- This panel fills the front cutout of a trimmer's tube, surrounds the thumb button and moves with it. It must hide the slit behind it at both ends of the stroke.
- Datum: the button's centre at "off", and the tube's axis.
- Tube: outside radius 11.5; cutout 12.3 mm wide, round lower end 10.4 below the datum, open end 19.6 above.
- Behind it: a fixed bed of radius 11 with a slit 4 wide, from 4.85 below to 6.85 above.
- Stroke: 2 mm upward, by a thumb with 3 N.
- Button: 11.7 x 5.7 with round ends, its underside 12 in front of the axis, its face 13.2. Two 1.8 mm pegs, 3 above and below the datum, pull the panel on to two bosses that end at radius 11.1.
- Wet fingers, matt black, 300,000 a year.

The panel has to cover a slit that reaches from 4.85 below the button to 6.85 above, also when it has moved up by 2 mm. I make it 24.5 mm long, from 10.1 below to 14.4 above. Its lower end follows the cutout with 0.3 mm to spare, and its 12 mm width leaves 0.15 mm a side.

It is an ABS moulding with a textured face. The back has a radius of 11.1 mm, so it rests on the bosses and runs 0.1 mm clear of the bed. The front has 12.1, which makes an even 1 mm wall.

A raised oval rim surrounds the button and ends 0.5 mm below its face, so the thumb meets the button first. The recess leaves 0.3 mm round the button. Its floor, 0.9 mm thick at the middle, is what the pegs clamp, through two 2 mm holes along the mould's pull.

The model, in CadQuery:

```python
"""Switch panel."""

import cadquery as cq

FRONT = "XZ"  # its normal points at the user; a "depth" is measured from the axis along it
WALL = 1.2
PLAY = 0.1
SLEEVE_L = 92
SLEEVE_Z = 3
CUTOUT_L = 30
HEAD_Z = SLEEVE_Z + SLEEVE_L
BUTTON_Z, BUTTON_W, BUTTON_L, BUTTON_DEPTH = 75.4, 5.7, 11.7, 12
PANEL_W, PANEL_R, PANEL_GAP, PANEL_CLEAR = 12, 12.1, 5.2, 0.3
RIM_W, RIM_L, RIM_DEPTH, RIM_ROUND = 9, 15.2, 12.7, 0.5
PEG_D = 1.8
PEG_PITCH = 6
BED_R = 11  # the fixed bed behind the panel, which runs PLAY clear of it


def tongue(width, bottom, top):
    """An upright outline with a round lower end."""
    r = width / 2
    return (
        cq.Workplane(FRONT)
        .moveTo(-r, top)
        .lineTo(-r, bottom + r)
        .threePointArc((0, bottom), (r, bottom + r))
        .lineTo(r, top)
        .close()
    )


back, bottom = BED_R + PLAY, HEAD_Z - CUTOUT_L + PANEL_CLEAR

panel = (
    tongue(PANEL_W, bottom - BUTTON_Z, HEAD_Z - PANEL_GAP - BUTTON_Z)
    .extrude(RIM_DEPTH)
    .intersect(cq.Workplane("XY").cylinder(2 * CUTOUT_L, PANEL_R))
    .faces("<Y")
    .edges()
    .fillet(0.25)
)

rim = (
    cq.Workplane(FRONT)
    .workplane(offset=back)
    .slot2D(RIM_L, RIM_W, 90)
    .extrude(RIM_DEPTH - back, taper=25)
)

# round the rim's foot and its front edge, but not the seams up its sides
panel = (
    panel.union(rim)
    .edges(cq.selectors.BoxSelector((-5, -13, -9), (5, -11, 9), boundingbox=True))
    .filter(lambda edge: abs(edge.startPoint().y - edge.endPoint().y) < 0.01)
    .fillet(RIM_ROUND)
)

button = (
    cq.Workplane(FRONT)
    .workplane(offset=BUTTON_DEPTH)
    .slot2D(BUTTON_L + 0.6, BUTTON_W + 0.6, 90)
    .extrude(WALL)
)
bed = cq.Workplane("XY").cylinder(2 * CUTOUT_L, back)
pegs = (
    cq.Workplane(FRONT)
    .pushPoints([(0, -PEG_PITCH / 2), (0, PEG_PITCH / 2)])
    .circle(PEG_D / 2 + PLAY)
    .extrude(RIM_DEPTH)
)

result = panel.cut(button).cut(bed).cut(pegs)
```
